- Clamps two preloaded angular contact bearings on a hub, and gives a shaft seal its running surface.
- Heights from the motor face:
  - hub thread M20 x 1, from 15.5 to 20.5
  - bearing 7904 starts at 21; its inner ring is about 26 mm across on that side, and nothing else may be touched
  - shaft seal for a 28 mm track, 16 to 20, in a 38 mm bore
  - a clamp ring, 36 mm across, ends at 15.5 and is fitted later
- 150 N of preload, plus about 430 N of thrust from the gear; up to 4,000 rpm.
- It must be tightened from the motor's side.
- 1,000 a year, two in each product.

A seal lip at 4,000 rpm on 28 mm rubs at 5.9 m/s, so the nut is turned from hardened shaft steel.

The outside is a plain 28 mm cylinder, and spanner flats or slots would cut the lip. Four blind holes in the end face, 2 mm across and 2.5 mm deep on a 24 mm circle, take a pin spanner instead. They leave 1 mm of metal on each side, but only 0.5 mm on the outside at their mouths, where the edge is chamfered.

The nut is 5 mm thick, from 16 to 21, which leaves 0.5 mm to the clamp ring. Toward the bearing its edge tapers from 28 to 25 mm over the last 0.5 mm, so the end presses on the inner ring alone. The M20 x 1 thread engages over 4.5 mm. The nut has no lock of its own, so medium threadlocker on the thread keeps it from working loose and stops grease from creeping out under the seal.

The chamfer at the outer end starts at 27 mm, which is too little to lead the seal's lip on: a 28 mm shaft should start at about 25.5 mm, and the spanner holes reach out to 26 mm. The seal must therefore go on over a thin tapered sleeve, or the edge may cut or fold its lip.

CAD program (CadQuery, mm):

```python
"""Hub nut. Its nose bears on the inner ring alone."""

import math
import cadquery as cq

LEAD = 0.5  # lead-in of seats and spigots
POINT = 140  # drills' point angle
B7904 = (20, 37, 9)
HUB_SEAL = (28, 38, 4)
HUB_SHIM = (20, 25, 1.5)
ADAPTER_T = 16
NUT_Z = ADAPTER_T
NUT_T = 5
NUT_PCD = 24
NUT_HOLES = 4
NUT_HOLE = 2
NUT_HOLE_DEEP = 2.5
NUT_D, NUT_NOSE = HUB_SEAL[0], HUB_SHIM[1]
REAR_Z = NUT_Z + NUT_T
HUB_D = B7904[0]

nut = (
    cq.Workplane("XZ")
    .polyline([
        (HUB_D / 2, NUT_Z),
        (NUT_D / 2 - LEAD, NUT_Z),
        (NUT_D / 2, NUT_Z + LEAD),
        (NUT_D / 2, REAR_Z - LEAD),
        (NUT_NOSE / 2, REAR_Z),
        (HUB_D / 2, REAR_Z),
    ])
    .close()
    .revolve(360, (0, 0, 0), (0, 1, 0))
)

# A blind hole with its drill point, running up from z = 0
hole = (
    cq.Workplane("XZ")
    .polyline([
        (0, 0),
        (NUT_HOLE / 2, 0),
        (NUT_HOLE / 2, NUT_HOLE_DEEP),
        (0, NUT_HOLE_DEEP + NUT_HOLE / 2 / math.tan(math.radians(POINT / 2))),
    ])
    .close()
    .revolve(360, (0, 0, 0), (0, 1, 0))
)

holes = (
    cq.Workplane("XY", origin=(0, 0, NUT_Z))
    .polarArray(NUT_PCD / 2, 0, 360, NUT_HOLES)
    .eachpoint(lambda loc: hole.val().moved(loc), useLocalCoordinates=True)
)

result = nut.cut(holes)
```
